This is the floor of a winch's switch box, 3,000 a year. From the middle of the cover's rim (x along the box, y to the rear), the cover is 152 x 110 mm inside and its walls lean in by 1°. M5 screws come through it from outside, 13 mm up: one in the +x wall at y = 0, two in the rear wall at x = 24 and 52, where nobody can reach in to hold a nut. The floor takes two solenoids of 0.4 kg (M5 at x = ±32, y = 2 and -20), a fuse holder (M5 at -66, -37), a buffer (M6 at -56, 26.5) and two M6 bracket bolts at x = 0, y = -37 and -13. The solenoids' coils return their current through it, in damp air.

Because the coils ground through their feet, the floor must be bare metal that doesn't rust. Galvanised DX51D sheet, 1.5 mm thick, gives both without paint.

The floor is 151 x 109 mm, half a millimetre inside the cover all round. Two tabs, 50 mm wide and 21 mm high, stand up for the cover's screws, one at the end and one at the rear. They are bent to 91°, so they lie flat on the leaning walls and the screws don't pull the plastic out of shape. Their 6.4 mm holes take clinch nuts, which stay put while the screws are turned from outside.

Laser cutting makes the outline and all floor holes in one go. A 2 mm relief on each side of a tab keeps the bend from tearing the floor's edge. Both bends share a 1.5 mm inside radius, so the press brake keeps one set of tools.

CAD program (OpenSCAD, mm):

```openscad
// Box base.

$fn = 96;
eps = 0.01;

CLEAR = [[3, 3.4], [5, 5.5], [6, 6.6], [8, 8.5], [10, 11]];  // clearance holes
DRAFT = 1;
BOX = [157, 115];
BOX_WALL = 2.5;
BOX_R = 4;
BOX_Y = -26.5;
BASE_T = 1.5;
BASE_R = 1.5;
BASE_LEG = 18;
BASE_TAB = 50;
BASE_SCREW_UP = 10;
CLINCH_HOLE = 6.4;
BASE_TABS = [[0, BOX[0] / 2, 0, [0]], [90, BOX[1] / 2, -38, [-14, 14]]];  // way, wall, middle and screws of each tab
BASE_BOLTS = [[0, -37], [0, -13]];
BUFFER_XY = [-56, -BOX_Y];
FUSE_XY = [-66, -15];
FUSE_EAR = 22;
SOLENOID_X = 32;
SOLENOID_Y = 12;
SOLENOID_SCREWS = [-10, -32];

FUSE_SCREW = [FUSE_XY[0], FUSE_XY[1] - FUSE_EAR];

// A point of the bent sheet's section, at a radius and turn of the bend and a distance along the leg.
function point(t, r, radius, turn, along = 0) = [
    radius * sin(turn) + along * cos(turn),
    r + t - radius * cos(turn) + along * sin(turn)
];

// Section of a sheet that lies on y = 0 and bends up from x = 0.
module bent(flat, t, r, angle, leg) {
    steps = ceil($fn * angle / 360);
    polygon([
        [-flat, 0],
        for (i = [0 : steps]) point(t, r, r + t, angle * i / steps),
        point(t, r, r + t, angle, leg),
        point(t, r, r, angle, leg),
        for (i = [steps : -1 : 0]) point(t, r, r, angle * i / steps),
        [-flat, t]
    ]);
}

// Puts children on the sheet's underside at a distance up the leg, with z out of the sheet.
module past_bend(t, r, angle, up) {
    p = point(t, r, r + t, angle, up);
    translate([p[0], 0, p[1]])
        rotate([0, 180 - angle, 0])
            children();
}

// Where a base tab's bend starts, for the tab to lie on the cover's leaning wall.
function tab_root(wall) = wall - BOX_WALL - (BASE_R + BASE_T) * tan(45 + DRAFT / 2);

// The base's floor
module base_floor() {
    linear_extrude(BASE_T)
        difference() {
            offset(r = BOX_R)
                square([for (side = BOX) side - 2 * BOX_WALL - 1 - 2 * BOX_R], center = true);
            for (p = concat(BASE_BOLTS, [BUFFER_XY]))
                translate(p)
                    circle(d = lookup(6, CLEAR));
            for (p = [for (x = [-SOLENOID_X, SOLENOID_X], y = SOLENOID_SCREWS) [x, SOLENOID_Y + y], FUSE_SCREW])
                translate(p)
                    circle(d = lookup(5, CLEAR));
        }
}

module relief(wall, middle) {
    translate([tab_root(wall) - BASE_T, middle - (BASE_TAB + 4) / 2, -1.5 * BASE_T])
        cube([10, BASE_TAB + 4, 3 * BASE_T]);
}

module tab(wall, middle, ys) {
    translate([tab_root(wall), middle, 0])
        difference() {
            rotate([90, 0, 0])
                linear_extrude(BASE_TAB, center = true)
                    bent(2 * BASE_T, BASE_T, BASE_R, 90 + DRAFT, BASE_LEG);
            past_bend(BASE_T, BASE_R, 90 + DRAFT, BASE_SCREW_UP)
                for (y = ys)
                    translate([0, y, 0])
                        cylinder(d = CLINCH_HOLE, h = 3 * BASE_T, center = true);
        }
}

difference() {
    base_floor();
    for (b = BASE_TABS)
        rotate(b[0])
            relief(b[1], b[2]);
}

// Tabs, with a relief beside each
for (b = BASE_TABS)
    rotate(b[0])
        tab(b[1], b[2], b[3]);
```
